Host machines run two 7 mm and three 4 mm cables into our axis through its end plate. We need the piece that fills the opening round them.

The plate is 10 mm thick, and the opening is an arch that is open at the plate's lower edge. Heights are from that edge, widths about the arch's middle. From the inner face, the arch is 26.6 mm wide at its foot and 21 mm high for a depth of 7 mm; its sides lean in 3.5° and its top corners have a 7 mm radius. Then comes a ledge 2 mm thick, 1.1 mm further in at the sides and top. On each side of the ledge, at height 13.6 mm, a nib 0.8 mm thick points in to 9.8 mm from the middle. The body's end closes the arch from behind, except for a cable duct 22 mm wide, from 3.5 to 18 mm high.

The duct lies outside the axis's suction and opens into the machine bed, so the piece needn't be airtight. 600 a year; tooling must stay simple.

The plate's ledge and the body's end can trap a stepped plug between them, so this one needs no glue or screw. The wide part is 7 mm thick and fills the arch behind the ledge. A narrower part goes on 2 mm through the ledge and ends flush with it. Two notches in that part take the nibs, which key it.

Silicone is soft enough to press in and give round the cables. Everything opens in one direction, so a simple mould does: a cavity with pins for the holes, shut by a flat plate at the hidden face.

The holes are 7.5 mm for the large cables and 4.2 mm for the small ones, so the cables can be pulled through. The little air that leaks past them does no harm, since the duct lies outside the suction. I place the large pair above the row of three, all within the duct's outline, with at least 1.8 mm of silicone between holes. Each small hole also has a short slit below it.

CAD program (OpenSCAD, mm):

```openscad
// Grommet.

$fn = 96;

END_T = 10;
GROMMET_W = 26.6;
GROMMET_H = 21;
GROMMET_R = 7;
GROMMET_LEAN = 3.5;
GROMMET_RIM = 1.1;
GROMMET_SINK = 1;
GROMMET_LEDGE = 2;
BIG_CABLE_D = 7.5;
BIG_CABLE_PITCH = 9.5;
BIG_CABLE_H = 13.6;
SMALL_CABLE_D = 4.2;
SMALL_CABLE_PITCH = 6;
SMALL_CABLE_H = 6;
NIB_W = 0.8;
NIB_X = 9.8;
SLIT_W = 0.5;
SLIT_L = 3.5;
eps = 0.01;

function row(pitch, count, middle = 0) =
    [for (k = [0 : count - 1]) middle + pitch * (k - (count - 1) / 2)];

// The arch of the cable outlet, standing on y = 0; the inset one has the two nibs that key the grommet.
module grommet_outline(inset = 0) {
    half = GROMMET_W / 2 - inset;
    high = GROMMET_H - inset;
    r = GROMMET_R - inset;
    // centre of the corner arc, tangent to the top and to the leaning side
    y = high - r;
    x = half - y * tan(GROMMET_LEAN) - r / cos(GROMMET_LEAN);

    difference() {
        hull() {
            polygon([[-half, 0], [half, 0], [0, y]]);
            for (side = [-1, 1])
                translate([side * x, y]) circle(r);
        }
        if (inset > 0)
            for (side = [-1, 1])
                hull()
                    for (nib_x = [NIB_X + NIB_W / 2, half])
                        translate([side * nib_x, BIG_CABLE_H]) circle(d = NIB_W);
    }
}

module cables() {
    for (x = row(BIG_CABLE_PITCH, 2))
        translate([x, BIG_CABLE_H]) circle(d = BIG_CABLE_D);
    for (x = row(SMALL_CABLE_PITCH, 3))
        translate([x, SMALL_CABLE_H]) {
            circle(d = SMALL_CABLE_D);
            translate([-SLIT_W / 2, -SLIT_L]) square([SLIT_W, SLIT_L]);
        }
}

module grommet() {
    difference() {
        union() {
            linear_extrude(END_T - GROMMET_SINK - GROMMET_LEDGE) grommet_outline();
            linear_extrude(END_T - GROMMET_SINK) grommet_outline(GROMMET_RIM);
        }
        translate([0, 0, -eps]) linear_extrude(END_T + eps) cables();
    }
}

grommet();
```
